The fastest gears in this 24 V gear motor decide how loud it is, and buyers return noisy ones. Please design the planet for that first stage.

It spins at about 4,200 rpm on a polished 3.00 mm steel pin that stands 2 mm out of its carrier, 9.3 mm from the centre. It meshes with a 16-tooth steel pinion, shift 0.3, and a fixed 44-tooth steel ring, shift 0.85. Both are module 0.6, 20°. A steel thrust washer faces the carrier at 2.05 mm, and the gear must keep that small gap as its float.

Each pinion mesh carries 1.3 N in normal running and 9 N at stall. The stage is greased and warms up with the motor. Three go in each unit, so 150,000 a year.

Acetal on steel runs quietly, and the loads permit it. At stall a tooth with 1.6 mm of full height bends with 9 / (1.6 × 0.6 × 0.35) = 27 MPa, less than half of acetal's yield. Moulding gives the finished gear in one shot.

There are (44 − 16) / 2 = 14 teeth on a 2 mm face. The bore is 3.12 mm, which leaves 0.12 mm for moulding spread and a film of grease; warmth only opens it a little further, as the gear is free to grow outward. Tooth ends are thinned over 0.2 mm on both sides and the bore is coned, so the gear slips on to its pin and into mesh.

The gate needs care, because any stub on a face would use up the 0.05 mm of float. It lies in a well 0.5 mm deep and 1.4 mm wide, under a tooth, where the web between bore and root is widest.

The part in build123d (millimetres):

```python
"""First planet."""

from math import acos, cos, degrees, pi, radians, sin, tan
from build123d import *

LEAD_IN = 0.3
GATE_SINK, GATE_DRAFT = 0.5, 15  # the mouldings' gate stubs lie below the faces that seat or run
MODULE, PRESSURE_ANGLE = 0.6, 20
PLANET_TEETH = 14
SHIFT = 0.3
BACKLASH = 0.04
TIP_RELIEF = 0.06
TOOTH_LEAD = 0.3
PLANET_LEAD = 0.2
NARROW_FACE = 2
PIN_EDGE = 0.15
PLANET_BORE = 3.07
ACETAL_BORE = 3.12
PLANET_GATE_R, PLANET_GATE_D = 2.75, 1.4  # well of the acetal planet's gate, under a tooth


def polar(radius, angle):
    return radius * cos(radians(angle)), radius * sin(radians(angle))


def outline(corners, plane=Plane.XZ):
    """A closed sketch through corners (u, v) or (u, v, corner radius)."""
    with BuildSketch(plane) as sketch:
        Polygon(*[corner[:2] for corner in corners], align=None)
        for u, v, radius in [corner for corner in corners if len(corner) == 3]:
            fillet(sketch.vertices().sort_by_distance((u, v, 0))[0], radius)
    return sketch.sketch


def gate_well(radius, size):
    """The hollow round a gate, on +x, in a face at z = 0 that looks to -z."""
    with BuildPart() as well:
        with BuildSketch():
            with Locations((radius, 0)):
                Circle(size / 2)
        extrude(amount=GATE_SINK, taper=GATE_DRAFT)
    return well.part


def flank(teeth, shift, thinning, low, high, steps=5):
    """(radius, degrees from the tooth's middle) along an involute flank."""
    alpha = radians(PRESSURE_ANGLE)
    pitch_r = MODULE * teeth / 2
    half = (MODULE * (pi / 2 + 2 * shift * tan(alpha)) - thinning) / (2 * pitch_r) + tan(alpha) - alpha
    radii = [low + (high - low) * (k / steps) ** 1.5 for k in range(steps + 1)]
    rolls = [acos(pitch_r * cos(alpha) / r) for r in radii]
    return [(r, degrees(half - tan(roll) + roll)) for r, roll in zip(radii, rolls)]


def toothed(teeth, side, crest_r, floor_r, first=0):
    """Teeth with the flank `side`, an arc over each crest and an arc through each floor."""
    pitch = 360 / teeth
    (low, low_angle), (high, high_angle) = side[0], side[-1]
    with BuildSketch() as sketch:
        with BuildLine():
            for middle in [first + k * pitch for k in range(teeth)]:
                Spline(*[polar(r, middle - angle) for r, angle in side])
                ThreePointArc(polar(high, middle - high_angle), polar(crest_r, middle), polar(high, middle + high_angle))
                Spline(*[polar(r, middle + angle) for r, angle in reversed(side)])
                ThreePointArc(polar(low, middle + low_angle), polar(floor_r, middle + pitch / 2), polar(low, middle + pitch - low_angle))
        make_face()
    return sketch.sketch


def gear_outline(teeth, lead=0):
    """A shifted spur gear with round roots; one tooth points along +x. At their ends the teeth are lower and thinner by lead."""
    tip = MODULE * (teeth / 2 + 1 + SHIFT) - TIP_RELIEF - lead
    root = MODULE * (teeth / 2 - 1.25 + SHIFT) - lead / 3
    start = MODULE * teeth / 2 * cos(radians(PRESSURE_ANGLE)) + 0.01
    return toothed(teeth, flank(teeth, SHIFT, BACKLASH + lead, start, tip), tip, root)


def pointed_gear(teeth, face, front, rear=0):
    """Teeth from z = 0 to face, pointed over the lengths front and rear so that they find their way into mesh."""
    full, end = gear_outline(teeth), gear_outline(teeth, TOOTH_LEAD)
    with BuildPart() as gear:
        extrude(Pos(0, 0, front) * full, face - front - rear)
        loft([end, Pos(0, 0, front) * full], ruled=True)
        if rear:
            loft([Pos(0, 0, face - rear) * full, Pos(0, 0, face) * end], ruled=True)
    return gear.part


def planet(face, bore=PLANET_BORE):
    """Alike on both sides, with pointed teeth and a coned mouth."""
    r = bore / 2
    with BuildPart() as gear:
        add(pointed_gear(PLANET_TEETH, face, PLANET_LEAD, PLANET_LEAD))
        revolve(outline([(0, 0), (r + LEAD_IN, 0), (r, PIN_EDGE), (r, face - PIN_EDGE), (r + LEAD_IN, face), (0, face)]), Axis.Z, mode=Mode.SUBTRACT)
    return gear.part


with BuildPart() as gear:
    add(planet(NARROW_FACE, ACETAL_BORE))
    add(gate_well(PLANET_GATE_R, PLANET_GATE_D), mode=Mode.SUBTRACT)

result = gear.part
```
